A servo's lead leaves through a notch in its metal end wall. The part wanted closes that notch against water and holds the lead.

Datum: the wall's outer face at the lead's height; x outward, z up, mm.
- Wall 2 thick. Notch 6.4 wide, its top at z 1.8; a cover closes it below at z -2.
- On the cover a lip rises to z -1.1, from x -1.3 inward. A 0.6 cord seal ring runs across in front of it.
- Lead: three round cores, 1.6 in diameter, slit apart to a pitch of 1.8.
- Inside, a circuit board begins at x -3.6. The room there is 14.7 wide and narrows toward the wall, with corners cut by 3 at 45 degrees and rounded to a radius of 3.25.
- The lead gets tugged and bent; mud, grease and hosing, IP67.
- 5,000 a year. It is threaded on the lead before soldering.

Water can pass round the rubber or along the cores, so both need squeeze. The part is moulded in nitrile rubber, which stands the grease, with a slide that forms the three core holes.

The neck is 0.25 mm oversize at each side and at the top of the notch. Its underside is stepped over the seal ring and the cover's lip, so the seam stays closed where they cross. Each core has its own 1.4 mm hole, 0.2 mm undersize; one flat slot would leave gaps between round cores.

Inside the wall, a flange 1.4 mm thick and 9 mm wide rises 1.2 mm above the notch and takes a tug on the lead. For this the cores are bonded into their holes: held by the squeeze alone, they could slide through the rubber and pull on their solder joints. Its corners follow the room's, and it ends 0.2 mm short of the board.

Outside, a collar of 7.6 x 4.5 mm covers the notch. A sleeve 3.9 mm long tapers at 4 degrees, so the lead bends over rubber and not over the metal edge.

The model, in OpenSCAD:

```openscad
// Grommet. Its origin is where the lead leaves the end wall.

$fn = 96;
eps = 0.01;

case_l = 40;
low_seam = 4.8;
lip_l = 37.4;
lip_r = 3.2;
lip_h = 0.9;
lip_play = 0.05;
gland_w = 0.75;
gland_h = 0.5;

bay_end = 18;
bay_w = 14.7;
bay_cut = 3;
lead_z = 6.8;
collar_w = 7.6;
collar_h = 4.5;
collar_t = 1.3;
sleeve_w = 6.8;
sleeve_h = 3.8;
sleeve_l = 3.9;
sleeve_taper = 4;
// the flange bears on the wall above and beside the notch
notch_w = 6.4;
notch_z = 8.6;
flange_w = 9;
flange_t = 1.4;
flange_z = 9.8;
// the grommet is oversize in its notch and undersize on each core
neck_squeeze = 0.25;
core_hole = 1.4;
core_pitch = 1.8;

wall = case_l / 2 - bay_end;
step = (case_l - lip_l) / 2 - lip_play;
toe = step + lip_play - gland_w;
top = notch_z + neck_squeeze - lead_z;
seam = low_seam - lead_z;
gland = low_seam + gland_h - lead_z;
lip = low_seam + lip_h - lead_z;

// The end of the room inside the wall, seen from above and laid out from the middle of the case.
module bay_outline() {
    r = lip_r + lip_play;
    offset(r = r) offset(delta = -r)
        polygon([
            [0, -bay_w / 2],
            [bay_end - bay_cut, -bay_w / 2],
            [bay_end, -bay_w / 2 + bay_cut],
            [bay_end, bay_w / 2 - bay_cut],
            [bay_end - bay_cut, bay_w / 2],
            [0, bay_w / 2]
        ]);
}

// A hole for each core: the ribbon is slit here, so that the rubber closes all round them.
module lead_section() {
    for (i = [-1:1])
        translate([i * core_pitch, 0])
            circle(d = core_hole);
}

// A block with rounded corners, its sides leaning inwards by the taper.
module rounded_block(w, h, l, r, taper = 0) {
    hull()
        for (x = [-1, 1], y = [-1, 1])
            translate([x * (w / 2 - r), y * (h / 2 - r), 0])
                cylinder(h = l, r1 = r, r2 = r - l * tan(taper));
}

// neck, stepped over case ring and lip
module neck() {
    back = -wall - flange_t / 2;  // ends within the flange
    rotate([90, 0, 0])
        linear_extrude(height = notch_w + 2 * neck_squeeze, center = true)
            polygon([
                [0, seam], [0, top], [back, top], [back, lip],
                [-step, lip], [-step, gland], [-toe, gland], [-toe, seam]
            ]);
}

// flange, shaped to the bay's end
module flange() {
    translate([-case_l / 2, 0, lip])
        linear_extrude(height = flange_z - lead_z - lip)
            intersection() {
                translate([bay_end - flange_t, -flange_w / 2])
                    square([wall, flange_w]);
                bay_outline();
            }
}

difference() {
    union() {
        rotate([90, 0, 90]) {
            rounded_block(collar_w, collar_h, collar_t, 0.5);
            translate([0, 0, collar_t])
                rounded_block(sleeve_w, sleeve_h, sleeve_l, 0.6, sleeve_taper);
        }
        neck();
        flange();
    }
    rotate([90, 0, 90])
        linear_extrude(height = 2 * (collar_t + sleeve_l + eps), center = true)
            lead_section();
}
```
